Design the push button with which a turner frees one jaw of a lathe chuck. A finger push of 25 N at most must draw a lock back by 2.5 mm, square to the button's travel.

All distances are from the chuck axis, along the button. The body's hole is 13 mm wide from the rim, at about 125.8 mm, in to 107.5 mm; from there it is 7.2 mm wide. The lock's near side is at 105.5 mm. It has a 90° dimple, 10 mm across, centred 2.6 mm off the button's line on the front side. The lock resists with up to 7.4 N.

A return spring, 11 mm across, 14 mm free and 0.75 N/mm, stands on the step at 107.5 mm. An M4 screw enters from the side, centred at 119.5 mm, its end 4 mm from the button's line; it must limit the travel both ways. At rest the button should be nearly level with the rim. Coolant reaches it. 4,500 a year.

Everything here is round, so the pin is turned in one setting from 42CrMo4 and blackened against coolant.

The working end is a 7 mm stem with a 90° point, blunted to 1.5 mm. Against the lock's dimple it acts as a 45° ramp: 2.5 mm in gives 2.5 mm of lock travel. A steeper ratio would need either more push or more stroke.

The head is 12.9 mm across, for easy sliding in the 13 mm hole. Its shoulder at 116 mm leaves the spring 8.5 mm at rest and 6 mm when pressed, or 0.75 × 8 = 6 N. With the lock's 7.4 N and some friction, the push is about 15 N.

A waist, 7 mm across and 6.5 mm long, straddles the 4 mm screw and so allows exactly 2.5 mm of travel. The screw's end clears the waist by 0.5 mm and catches the shoulders at both ends. The pin is 22.1 mm long and stands about 0.2 mm out of the rim.

The part in FreeCAD (millimetres):

```python
"""Release pin. z = 0 is its point, at rest 103.9 from the chuck axis, and z rises toward the rim."""

import FreeCAD as App
import Part
from FreeCAD import Vector

BUTTON_D = 13
BUTTON_X = 126
LOCK_LIFT = 2.5
BUTTON_L = 10
STEM_D = 7
POINT_D = 1.5
POINT_X = 103.9
BUTTON_PLAY = 0.1
KEEPER_AT = (119.5, -4)
KEEPER_M = 4


def stepped(*steps):
    """Half section of a shaft from (diameter, length, chamfer at the start, chamfer at the end), rising from z = 0."""
    points, z = [], 0
    for d, length, first, last in steps:
        points += [(d / 2 - first, z), (d / 2, z + first), (d / 2, z + length - last), (d / 2 - last, z + length)]
        z += length
    return list(dict.fromkeys(points))


def turned(outline):
    """The solid that a half section gives, closed to the axis."""
    points = [Vector(r, 0, z) for r, z in [(0, outline[0][1]), *outline, (0, outline[-1][1])]]
    face = Part.Face(Part.makePolygon(points + points[:1]))
    return face.revolve(Vector(0, 0, 0), Vector(0, 0, 1), 360)


WAIST_X, WAIST_L = KEEPER_AT[0] - KEEPER_M / 2, KEEPER_M + LOCK_LIFT
RELEASE_PIN = stepped((STEM_D, BUTTON_X - BUTTON_L - POINT_X, (STEM_D - POINT_D) / 2, 0),
                      (BUTTON_D - BUTTON_PLAY, WAIST_X - BUTTON_X + BUTTON_L, 0, 0), (STEM_D, WAIST_L, 0, 0),
                      (BUTTON_D - BUTTON_PLAY, BUTTON_X - WAIST_X - WAIST_L, 0, 0.5))

result = turned(RELEASE_PIN)
Part.show(result)
```
